The motor pod at the end of a quadcopter's arm is open on top, under the motor. It needs a lid that also cools the speed controller inside. Datum: motor axis, x outward, z up from the arm's axis; mm.

- Pod: the rim is level at z = 8 and rises at 30° behind x = -26.5. The opening runs from x = -36.5 to 27 and is 54 wide at most; the pod is 59 wide.
- Motor: a 52 mm foot stands on the lid at z = 9. Its four screws, at x = ±12.6, y = ±18, run in metal sleeves that press on the lid from below. Pilots of 5.6 mm go through.
- Motor plug: 13.6 across by 4.8, at x = 18.6, passes through.
- Heat: up to 6.3 W, from a 17 x 22 pad centred at x = 7.2 below.
- Spray and dust; 600 a year.

Rim and motor foot leave exactly 1 mm, so this is 1 mm sheet. Aluminium 5052-H32 conducts the controller's heat out to the motor's foot and the air, and it bends without cracking. It is laser-cut flat and has one 30° bend with a 1 mm inside radius, which follows the rim's slope.

The edge overlaps the opening by about 2 mm a side along the level part and stays just inside the pod's outline. The folded tail runs 14 mm up the slope and covers the opening's rear end, which is 25 mm wide, but at its two corners by only 0.4 mm.

Laid dry on the rim, the lid wouldn't keep spray out: its screws hold it down only under the motor, and 0.4 mm of cover at the rear corners seals nothing. It is therefore bedded in neutral-cure silicone sealant. A bead goes all round the rim before the lid is set down, and at the rear corners it is smoothed up over the lid's edge. Under a dry motor foot, spray would also reach the plug's slot, as the foot's air window begins only 1.1 mm outside it. A thin bead therefore goes round this slot before the motor is set down, and the screws are tightened while the sealant is wet. Whoever opens the pod later has to cut the sealant and lay it anew.

Four 5.8 mm holes pass the pilots but not the sleeves. The lid is therefore clamped between metal faces, and the screws can't loosen through creeping plastic. A slot of 14.2 x 5.4 mm clears the plug by 0.3 mm all round.

Paint covers it outside the motor's foot only, where bare metal has to pass the heat.

The part in CadQuery (millimetres):

```python
"""Pod cover."""

from math import radians, tan
import cadquery as cq

POD_TOP = 9
COVER_T, COVER_R, COVER_BEND_X, COVER_SLOPE = 1, 1, -26.5, 30  # it shuts the pod under the motor, bedded in silicone sealant, and is the controller's heat sink
COVER_EDGE = [(-16, 27), (-4, 29), (8, 28), (18, 23.4), (25, 17), (29.5, 8)]  # x, half width
COVER_TAIL = [(0, 22.6), (10.5, 14.2), (14, 7)]  # along the slope, half width
POD_RIM = POD_TOP - COVER_T
PHASE_SLOT = (13.8, 5)
MOTOR_SCREWS = [(x, y) for x in (-12.6, 12.6) for y in (-18, 18)]  # four M4 on a 44 circle
LIMITER_PILOT = (5.6, 1)
WAY_R = 18.6


def cover_flat(start):
    """The level part of the pod's cover, from the start of its bend."""
    side = [start, *COVER_EDGE]
    other_side = [(x, -y) for x, y in side[::-1]]
    return (
        cq.Workplane("XY", origin=(0, 0, POD_RIM))
        .moveTo(*side[0])
        .spline(side[1:], includeCurrent=True)
        .lineTo(*other_side[0])
        .spline(other_side[1:], includeCurrent=True)
        .close()
        .pushPoints(MOTOR_SCREWS)
        .circle(LIMITER_PILOT[0] / 2 + 0.1)
        .pushPoints([(WAY_R, 0)])
        .slot2D(PHASE_SLOT[0] + 0.4, PHASE_SLOT[1] + 0.4, 90)
        .extrude(COVER_T)
    )


start = (COVER_BEND_X + (COVER_R + COVER_T) * tan(radians(COVER_SLOPE / 2)), COVER_TAIL[0][1])
flat = cover_flat(start)

bend = (
    cq.Workplane("YZ", origin=(start[0], 0, POD_TOP + COVER_R))
    .moveTo(0, -COVER_R - COVER_T / 2)
    .rect(2 * start[1], COVER_T)
    .revolve(COVER_SLOPE, (0, 0, 0), (1, 0, 0))
)

tail = (
    cq.Workplane("XY", origin=(start[0], 0, POD_RIM))
    .polyline([(-run, y) for run, y in COVER_TAIL] + [(-run, -y) for run, y in COVER_TAIL[::-1]])
    .close()
    .extrude(COVER_T)
    .rotate((start[0], 0, POD_TOP + COVER_R), (start[0], 1, POD_TOP + COVER_R), COVER_SLOPE)
)

result = flat.union(bend).union(tail)
```
